The rear of a turntable joint needs a cover over its encoder board. The rear plane is height 0 and the axis is x = y = 0; a cable box sits on the −y side.

- The body ahead is 62.6 square. M4 cap screws, with 7 mm heads, go in from the rear at its four corners on a 70 circle.
- An end plate closes the cover at 18.8. Its 49.85 pilot reaches 2 in.
- Four M3×25 cap screws, at (17.4, −27) and its quarter turns, pass cover and end plate and should engage 8.7 in the housing, whose face is at 21.8. Heads stay above height 0.
- The board is 40 across, at 9.2 to 10.8; its socket hangs down to 5.
- Six encoder cores enter from the box at x = −4.75, height 17.7. They are plugged in before the cover goes on.
- Two M2.5 box screws at x = ±9.5, height 3.85, engage 4.5.
- Indoor use; 1,000 a year.

The cover is a cup with a square outside. I turn the 50 bore in round 6061-T6 bar, then mill the outline, notches and holes. At this volume that needs no tooling.

The outline follows the 62.6 body. At each corner a relief begins 20.3 from the middle, which gives the M4 heads and their key a clear way from the rear.

The floor is 3 thick, so the board's socket hangs 2 above it. The tie screws' heads must seat at 21.8 + 8.7 − 25 = 5.5. Four notches cut to that height hold the 3 mm heads above the rear plane, and leave about 3.5 of wall to the bore.

The cores are already plugged in when the cover arrives, so a closed hole would trap them. A slot 5 wide runs from height 8.5 out through the rim, and the cover slides over them. The box screws' threads are 5.2 deep, in a wall 8.2 thick there.

The part in OpenSCAD (millimetres):

```openscad
// Square rear cover.

$fn = 192;

NOTCH_R = 3;
lid_screw_pitch = 0.45;  // ISO 261 coarse
tie_clear = 3.2;

// outside
side = 62.6;
relief = 20.3;
relief_r = 5.2;
housing_z = 21.8;
plate_rim = 3;
tie = [17.4, -27];
notch = [14.1, -23.5];
notch_h = 5.5;
box_w = 25.5;
box_z = 16.6;
box_depth = 6;
lid_t = 6;
lid_sink = 2.5;
box_pitch = [19, 25.5];
lid_screw_d = 2.5;
lid_screw_length = 14;

// inside
stator_d = 50;
bore_chamfer = 0.3;
cover_floor = 3;

// in the cable box
clamp_wall = 5.5;
signal_room_w = 5;
channel_z = 11;

top = housing_z - plate_rim;
eps = 0.01;

// Greatest thickness of the wall under the cable box across an opening.
function wall_under_box(x, width) =
    side / 2 - sqrt(pow(stator_d / 2, 2) - pow(abs(x) + width / 2, 2));

// The square with a relief for each mounting screw.
module body_outline() {
    offset(r = -relief_r) offset(delta = relief_r) {
        square([side, 2 * relief], center = true);
        square([2 * relief, side], center = true);
    }
}

module bore() {
    r = stator_d / 2;
    rotate_extrude()
        polygon([
            [0, cover_floor],
            [r, cover_floor],
            [r, top - bore_chamfer],
            [r + bore_chamfer + eps, top + eps],
            [0, top + eps]
        ]);
}

module tie_notch() {
    translate([notch.x, notch.y - side / 2, -eps])
        linear_extrude(notch_h + eps)
            offset(r = NOTCH_R) offset(delta = -NOTCH_R)
                square(side / 2);
}

module tie_hole() {
    translate([tie.x, tie.y, notch_h - eps])
        cylinder(h = top - notch_h + 2 * eps, d = tie_clear);
}

// Slot for the encoder's cores. It is open to the cover's rim,
// so they are plugged in before the cover goes on
module channel() {
    width = signal_room_w;
    x = clamp_wall - box_w / 2 + width / 2;
    depth = wall_under_box(x, width) + 0.3;
    translate([x, depth - side / 2, 0])
        rotate([90, 0, 0])
            linear_extrude(depth + eps)
                hull()
                    for (z = [channel_z, housing_z])
                        translate([0, z]) circle(d = width);
}

// Blind thread that runs 1.5 pitches past the screw's tip.
module box_thread() {
    engaged = lid_screw_length - (box_depth + lid_t - lid_sink);
    depth = round(10 * (engaged + 1.5 * lid_screw_pitch + 0.04)) / 10;
    rotate([-90, 0, 0]) translate([0, 0, -eps]) {
        cylinder(h = depth + eps, d = lid_screw_d);
        cylinder(h = depth + 1.6 * lid_screw_pitch + eps, d = lid_screw_d - lid_screw_pitch);
    }
}

difference() {
    linear_extrude(top) body_outline();
    bore();
    for (a = [0 : 90 : 270])
        rotate([0, 0, a]) {
            tie_notch();
            tie_hole();
        }
    channel();
    // cable box screws
    for (x = [-1, 1] * box_pitch.x / 2)
        translate([x, -side / 2, box_z - box_pitch.y / 2])
            box_thread();
}
```
